- Door of the drive cabinet on a floor robot's left side. It keeps concrete dust out and carries vents, fans, a stop button and a reset button.
- Datum: centre of the opening, seen from outside; (right, up) in mm. Clear opening 606 × 801.
- Pivots: 10 mm bushes at top and bottom, 18 mm from the right wall and 12 mm behind the door's outer face. It opens 115°.
- A sponge seal runs round the opening, its face 24 mm behind the door's outer face. Its lip, 4.2 mm thick when free, stands 3 mm forward of that face, between door and wall. The hinge side has the lip alone, as the door's heel swings in there.
- Latch body 28 × 120 at (−232, 3), held by M4 studs 70 mm above and below.
- Clip-in vents at (±200, 240) and fans at (±200, −302), for 92 mm square openings. Light bar at (0, 352), opening 118 × 11.
- Button recess at (0, 241), 164 × 84 inside.
- M6 earth stud on the inner face at (245, −372.5), for the lead that bonds the door to its 380 V cabinet.
- 150 a year.

A shallow tray in 2 mm DC01 gives a flat front, stiff edges and a rim that presses on the seal. It measures 600 × 795 mm, leaving 3 mm all round, and its four edges fold back to a depth of 24 mm to meet the seal and squeeze its lip from 4.2 to 3 mm.

The hinge corner needs care, as it swings towards the wall when the door opens. A square corner would reach 19.2 mm from the pivot, but the wall is 18 mm away. The fold's 4 mm outside radius brings the reach down to 17.6 mm.

Every opening is laser cut in the flat blank. The 10.2 mm pivot holes, in the top and bottom folds, and the 4 mm holes for pressed latch studs are finished in a drilling jig. The hinge bushes, button recess and earth stud are welded in before powder coating, and the stud, its seat and the bushes' bores and end faces are masked.

Folding alone would leave each of the tray's four corners with a 4 mm notch at the bend and a 0.4 mm slit down the fold, and let dust in past the seal. So the corners are welded shut before coating and ground flush, to the folds' 4 mm radius round the front, which keeps the hinge side's reach at 17.6 mm.

CAD program (OpenSCAD, mm):

```openscad
// Drive door. The origin is the opening's centre, on the inner face of the door's front; z points outward, so the outer face is at z = 2.

$fn = 96;

T = 2;  // skins and cabinets; the inner bend radius is one thickness
CABINET = [610, 805];
DOOR_GAP = 3;
DOOR_DEPTH = 24;
PIVOT_IN = 15;
PIVOT_BACK = 10;
LATCH_IN = 68;
VENTS = [[-200, 240], [200, 240]];
FANS = [[-200, -302], [200, -302]];
LIGHT = [0, 352];
RECESS = [0, 241];
RECESS_CUT = [164, 84];
LATCH_V = 3;
VENT_CUT = [92, 92];
LIGHT_CUT = [118, 11];
LATCH_CUT = [29, 121];
LATCH_STUDS = [[0, -70], [0, 70]];

w = CABINET[0] - 2 * (T + DOOR_GAP);
h = CABINET[1] - 2 * (T + DOOR_GAP);
pivot_u = w / 2 - PIVOT_IN;
latch_at = [LATCH_IN - w / 2, LATCH_V];
eps = 0.01;

module holes(places, d)
    for (p = places)
        translate([p[0], p[1], -eps])
            cylinder(d = d, h = T + 2 * eps);

module windows(places, size, r = 0)
    for (p = places)
        translate([p[0], p[1], -eps])
            linear_extrude(T + 2 * eps)
                offset(r = r)
                    square(size - [2 * r, 2 * r], center = true);

// A section from z0 to z1, with radius r on its top corners.
module section(w, z0, z1, r)
    hull() {
        translate([-w / 2, z0])
            square([w, z1 - r - z0]);
        for (x = [r - w / 2, w / 2 - r])
            translate([x, z1 - r])
                circle(r);
    }

// A box with radius r on the edges round its top.
module block(w, h, z0, z1, r)
    intersection() {
        rotate([90, 0, 0])
            linear_extrude(h + 2 * eps, center = true)
                section(w, z0, z1, r);
        rotate([90, 0, 90])
            linear_extrude(w + 2 * eps, center = true)
                section(h, z0, z1, r);
    }

// A folded tray of these outside sizes, its front from z = 0 to t, its walls down. Its corners are welded shut and ground flush with the folds.
module tray(w, h, depth, t = T)
    difference() {
        block(w, h, t - depth, t, 2 * t);
        block(w - 2 * t, h - 2 * t, t - depth - eps, 0, t);
    }

difference() {
    tray(w, h, DOOR_DEPTH);
    translate([pivot_u, 0, -PIVOT_BACK])
        rotate([90, 0, 0])
            cylinder(d = 10.2, h = 2 * h, center = true);
    windows([latch_at], LATCH_CUT, r = 10);
    holes([for (s = LATCH_STUDS) latch_at + s], 4);
    windows(concat(VENTS, FANS), VENT_CUT);
    windows([LIGHT], LIGHT_CUT);
    windows([RECESS], RECESS_CUT);
}
```
